- Passes the clamp load of an axle nut to a track roller.
- Axle: Ø10. Measured outward from the hub's bearing face, its M10 thread begins at 26 mm.
- Roller: its outer face is dished, with a flat floor at 24 mm and Ø58 of room.
- Nut: M10 locking nut, 16 mm across flats, which seats at 30 mm as on the machine's other wheels.
- Clamp load: up to 15 kN. The collar turns with the roller.
- Wet and muddy.
- Quantity: 320 a year.

Without a collar the nut would run out of thread 2 mm before it touched the roller. The collar fills the 6 mm from the dish to the nut's seat, so these rollers can use the same axle as the other wheels.

It is a plain ring, turned and parted off from 6061-T6 bar and anodised against the wet. The bore is 10.2 mm, which slides over the axle. At Ø22 it reaches 3 mm beyond the nut's flats all round and spreads the load on the soft floor of the dish: 15 kN on the 248 mm² inside the chamfers is 60 MPa. There is ample room left in the dish for a socket.

All edges have a 0.5 mm chamfer. Both ends are alike, so it can't be fitted the wrong way round.

The model, in CadQuery:

```python
"""Roller collar."""

import cadquery as cq

NUT_SEAT = 30
DISH_FLOOR = 24
AXLE_D = 10

outside = 22
inside = AXLE_D + 0.2
z0 = DISH_FLOOR
z1 = NUT_SEAT
edge = 0.5

result = (
    cq.Workplane("XY", origin=(0, 0, z0))
    .circle(outside / 2)
    .circle(inside / 2)
    .extrude(z1 - z0)
    .edges("%CIRCLE")
    .chamfer(edge)
)
```
